Three motor leads pass from a flooded tube into a dry hull through a metal boss, and this part seals them there. Heights count from the seat in the boss.

The boss has a 12 mm bore up to 10 mm, with a groove 13.4 mm across from 0 to 2 mm. Below the seat is a 10.5 mm hole, which opens downward at 45 degrees after 0.8 mm, and the tube's inner wall lies 4 mm down. The fin of a nose cone slides along that wall during service, so nothing may hang below it. The leads are 3.5 mm, silicone-jacketed, evenly spaced on a 2.7 mm radius. They end in plugs 5.2 mm thick, and the part must come off over those and go back on. It has to keep out sea water and hold itself in place. 300 a year.

It has to seal, stretch over 5.2 mm plugs and come out again, so it is a soft grommet with no glue. EPDM stands sea water and presses well in a simple two-plate mould with three pins.

Squeeze does the sealing. The body is 12.5 mm for a 12 mm bore, and the holes are 3.2 mm for 3.5 mm leads. The rubber between lead and bore goes from 1.95 to 1.55 mm, a fifth less.

A bead at the lower end, 13.3 mm across and 1.8 mm high, snaps into the groove and holds the bush down. Its lower edge is chamfered to help it through the bore. The body reaches the top of the bore, which gives a sealing band of nearly 8 mm above the groove.

Below the seat a 10.4 mm skirt keeps the leads off the metal edge. It is 4 mm long and ends flush with the tube's wall, so the nose cone's fin passes.

CAD program (OpenSCAD, mm):

```openscad
// Lead bush. A grommet that seals the three leads in the boss; it is pushed out for service, and stretches over the plugs.

$fn = 96;
eps = 0.01;

EDGE = 0.3;  // broken edges
LEAD_IN = 0.5;  // radius of the body's top edge
BORE_D = 68;
BUSH_BORE = 12;
BUSH_BORE_TOP = 48;
BUSH_SEAT = 38;
BEAD_GROOVE_D = 13.4;  // keeps the lead bush on its seat
BEAD_GROOVE_W = 2;
LEAD_HOLE_D = 10.5;
LEAD_D = 3.5;  // 14 AWG silicone
// as moulded: squeezed by a fifth between bore and leads
BUSH_D = BUSH_BORE + 0.5;
BUSH_L = BUSH_BORE_TOP - BUSH_SEAT;
BUSH_HOLE_D = LEAD_D - 0.3;
BEAD_D = BEAD_GROOVE_D - 0.1;
BEAD_L = BEAD_GROOVE_W - 0.2;
BEAD_CHAMFER = 1;
SKIRT_D = LEAD_HOLE_D - 0.1;
SKIRT_L = BUSH_SEAT - BORE_D / 2;
BUSH_HOLE_R = 2.7;
BUSH_HOLE_ANGLES = [300, 180, 60];  // phases U, V, W

// Quarter arc about (x, z), counterclockwise from the angle start
function quarter(x, z, r, start) =
    [for (i = [0 : $fn / 4]) let (a = start + i * 360 / $fn) [x + r * cos(a), z + r * sin(a)]];

// Half section of the bush, as (radius, z)
module half_section() {
    polygon(concat(
        [[0, -SKIRT_L]],
        quarter(SKIRT_D / 2 - EDGE, -SKIRT_L + EDGE, EDGE, -90),
        [
            [SKIRT_D / 2, 0],
            [BEAD_D / 2 - BEAD_CHAMFER, 0],
            [BEAD_D / 2, BEAD_CHAMFER],
            [BEAD_D / 2, BEAD_L],
            [BUSH_D / 2, BEAD_L]
        ],
        quarter(BUSH_D / 2 - LEAD_IN, BUSH_L - LEAD_IN, LEAD_IN, 0),
        [[0, BUSH_L]]
    ));
}

module bush() {
    difference() {
        rotate_extrude() half_section();
        for (angle = BUSH_HOLE_ANGLES)
            rotate([0, 0, angle])
                translate([BUSH_HOLE_R, 0, -SKIRT_L - eps])
                    cylinder(d = BUSH_HOLE_D, h = SKIRT_L + BUSH_L + 2 * eps);
    }
}

bush();
```
